A knee pad hangs from the hinge beside the knee. Design one of the bands that carry it, which also takes the closing strap from the other side. Datum: the middle of the knee, at the band's level on the pad.

- The pad's outer face is an arc of 58 mm radius, centred 22 mm ahead of the datum and reaching 50 degrees to each side. The band is fixed on there.
- The hinge arm is upright, 26 mm wide and 10 mm thick, its near face 60 mm from the datum. The band must hold on to it 24.5 mm higher than on the pad, where an 8 mm collar sits on the arm's outer face.
- The closing strap is lined with woven loop, 24 mm wide, over the pad's full width.

The strap pulls with 170 N across the pad. The pad folds outward on this band for sitting. 240 a year.

The closing strap brings the loop, so this band is hook tape, 1.5 mm thick and 24 mm wide to match it. Over the pad that gives about 24 square cm, or 7 N per square cm at 170 N.

From the pad the tape runs back beside the knee and round the hinge arm, then returns onto itself, with a 12 mm tail to sew down. A closed loop takes the pull round the whole arm, not at one hole.

The climb of 24.5 mm happens between pad and arm. The tape is level where the strap closes on it and level again round the arm, so neither is pulled askew. The bends in its edges are eased with 10 mm radii. On the way it narrows to 20 mm.

An 8 mm hole in the outer side of the loop fits the collar. The tape is cut flat and folded, and it is supple enough to let the pad swing aside.

The loop turns the tape's hooks toward the knee. From the arm's rear edge to the end of the tail about 63 mm of them, measured along the slope, would lie bare, beside the arm only 58.5 mm from the middle of the knee, where they could chafe skin and catch clothing. A cover of soft woven loop, 1 mm thick and cut to the tape's outline, is therefore sewn over these hooks while the tape is still flat. It leaves 57.5 mm to the middle of the knee. It stops at the arm's rear edge. Round the first 10 mm of the bend there the bare hooks turn from the knee to the rear; they lie at least 1 mm farther out than the cover's face, but skin pressed in behind the arm could still touch them. From there on the hooks face away from the knee, and only clothing can catch on them.

The part in FreeCAD (millimetres):

```python
"""Rising knee tape."""

import math
import FreeCAD as App
import Part
from FreeCAD import Vector

KNEE_HALF = 65
BAR_T = 5
SEAT_HOLES = (8, 26)
M5_CLEAR = 5.5
HINGE_W = 26
FORK_SEAT, TONGUE_SEAT = 51, 24  # from the pivot to the end of the bar
WEBBING_T = 1.5
LOOP_T = 1
CORNER = 4
LOOP_AT, LOOP_W = (FORK_SEAT + SEAT_HOLES[1], -TONGUE_SEAT - SEAT_HOLES[1]), 20
COLLAR = dict(flange=14, thick=1.5, d=8, long=2.5, bore=M5_CLEAR)
PAD_Y = -22
PAD_R = 58
PAD_SPAN = 50
PAD_H = 112
PAD_STRAP_AT = 39
PAD_TAPE_W = 24
PAD_STRAP_RISE = (LOOP_AT[0] - LOOP_AT[1]) / 2 - PAD_STRAP_AT
PAD_SLOPE = (-50, -15)
PAD_EASE = 10
PAD_RETURN = 12


class Run:
    def __init__(self, at, heading, length, curve):
        self.at, self.heading, self.length, self.curve = at, heading, length, curve


class Strip:
    def __init__(self, course, start, end, lift, thick):
        self.course, self.start, self.end, self.lift, self.thick = course, start, end, lift, thick


def way(angle):
    return Vector(math.cos(angle), math.sin(angle), 0)


def polar(radius, angle, centre=(0, 0)):
    """A point so many degrees round from the front, toward +x."""
    return Vector(centre[0], centre[1], 0) + way(math.radians(angle - 90)) * radius


def arc_corner(radius, start, end, centre):
    """The corner of a course that follows an arc between two such angles."""
    at = polar(radius / math.cos(math.radians(end - start) / 2), (start + end) / 2, centre)
    return at.x, at.y, radius


def course(*corners):
    """Runs through corners (x, y) and (x, y, radius)."""
    points = [Vector(c[0], c[1], 0) for c in corners]
    headings = [math.atan2((b - a).y, (b - a).x) for a, b in zip(points, points[1:])]
    runs, at = [], points[0]
    for corner, point, heading, onward in zip(corners[1:], points[1:], headings, headings[1:] + headings[-1:]):
        turn, radius = (onward - heading + math.pi) % math.tau - math.pi, corner[2] if len(corner) > 2 else 0
        tangent = radius * math.tan(abs(turn) / 2)
        straight = (point - at).dot(way(heading)) - tangent
        assert straight > -1e-6, f"no room for the bend at {corner}"
        if straight > 1e-6:
            runs.append(Run(at, heading, straight, 0))
        if radius:
            arc = Run(point - way(heading) * tangent, heading, radius * abs(turn), math.copysign(1 / radius, turn))
            if runs and math.isclose(runs[-1].curve, arc.curve):
                runs[-1].length += arc.length
            else:
                runs.append(arc)
        at = point + way(onward) * tangent
    return tuple(runs)


def length(runs):
    return sum(run.length for run in runs)


def spot(runs, s, lift=0.0):
    """The point at s along a course and lift to its right."""
    for run in runs[:-1]:
        if s <= run.length:
            break
        s -= run.length
    else:
        run = runs[-1]
    turn = s * run.curve
    at = run.at + way(run.heading + turn / 2) * (2 * math.sin(turn / 2) / run.curve if run.curve else s)
    return at + way(run.heading + turn - math.pi / 2) * lift


def spans(strip):
    """The stretch of each run that a strip covers: from, to, curvature."""
    s, out = 0, []
    for run in strip.course:
        a, b = max(s, strip.start), min(s + run.length, strip.end)
        if b - a > 1e-6:
            out.append((a, b, run.curve))
        s += run.length
    return out


def side_line(strip, lift):
    edges = []
    for a, b, curve in spans(strip):
        start, middle, end = (spot(strip.course, s, lift) for s in (a, (a + b) / 2, b))
        edge = Part.Arc(start, middle, end) if curve else Part.LineSegment(start, end)
        edges.append(edge.toShape())
    return edges


def plan(strip):
    """A strip seen on edge."""
    lifts = (strip.lift, strip.lift + strip.thick)
    near, far = (side_line(strip, lift) for lift in lifts)
    start, end = (Part.LineSegment(*(spot(strip.course, s, lift) for lift in lifts)).toShape() for s in (strip.start, strip.end))
    return Part.Face(Part.Wire(near + [end] + far[::-1] + [start]))


def whole(runs, thick, lift=0):
    return Strip(runs, 0, length(runs), lift, thick)


def pad_corner(radius, start, end):
    """The start and the corner of an arc about the pad's centre."""
    at = polar(radius, start, (0, PAD_Y))
    return [(at.x, at.y), arc_corner(radius, start, end, (0, PAD_Y))]


def knee_strip(radius, start, thick):
    """Across the pad, round the hinge's seat, and back onto itself."""
    inside, outside = KNEE_HALF - BAR_T, KNEE_HALF + BAR_T
    turn = (outside - inside) / 2
    edge = Vector(outside, -(HINGE_W + turn) / 2, 0)
    reach = edge - Vector(0, PAD_Y, 0)
    leaves = math.degrees(math.atan2(reach.x, -reach.y) - math.acos(radius / reach.Length))
    span = way(math.radians(leaves))
    meets = edge - span * ((outside - inside) / span.x) + Vector(0, 0.2, 0)
    tail = meets - span * PAD_RETURN
    return whole(course(*pad_corner(radius, start, leaves), (edge.x, edge.y, turn), (outside, HINGE_W / 2 + turn, turn), (inside, HINGE_W / 2 + turn, turn),
                        (meets.x, meets.y, turn), (tail.x, tail.y)), thick)


KNEE_TAPE = knee_strip(PAD_R, -PAD_SPAN + CORNER, WEBBING_T)
# Soft woven loop over the hooks that face the knee, from the arm's rear edge to the end of the tail
HOOK_COVER = Strip(KNEE_TAPE.course, length(KNEE_TAPE.course[:5]), length(KNEE_TAPE.course), WEBBING_T, LOOP_T)
width = PAD_TAPE_W
rise = PAD_STRAP_RISE

tape, cover = (plan(strip).translated(Vector(0, 0, -PAD_H / 2)).extrude(Vector(0, 0, PAD_H)) for strip in (KNEE_TAPE, HOOK_COVER))
strap = tape.fuse(cover).removeSplitter()

middle = [(-PAD_H, 0, width), (PAD_SLOPE[0], 0, width), (PAD_SLOPE[1], rise, LOOP_W), (PAD_H, rise, LOOP_W)]
points = [Vector(-2 * KNEE_HALF, y, z - w / 2) for y, z, w in middle]
points += [Vector(-2 * KNEE_HALF, y, z + w / 2) for y, z, w in reversed(middle)]
side = Part.Face(Part.makePolygon(points + points[:1])).extrude(Vector(4 * KNEE_HALF, 0, 0))
bends = [e for e in side.Edges if e.BoundBox.XLength > KNEE_HALF and abs(e.CenterOfMass.y) < PAD_H - 1]
side = side.makeFillet(PAD_EASE, bends)
strap = strap.common(side)

hole = Part.makeCylinder(COLLAR["d"] / 2, BAR_T, Vector(KNEE_HALF + BAR_T / 2, 0, rise), Vector(1, 0, 0))
strap = strap.cut(hole).removeSplitter()

result = strap
Part.show(result)
```
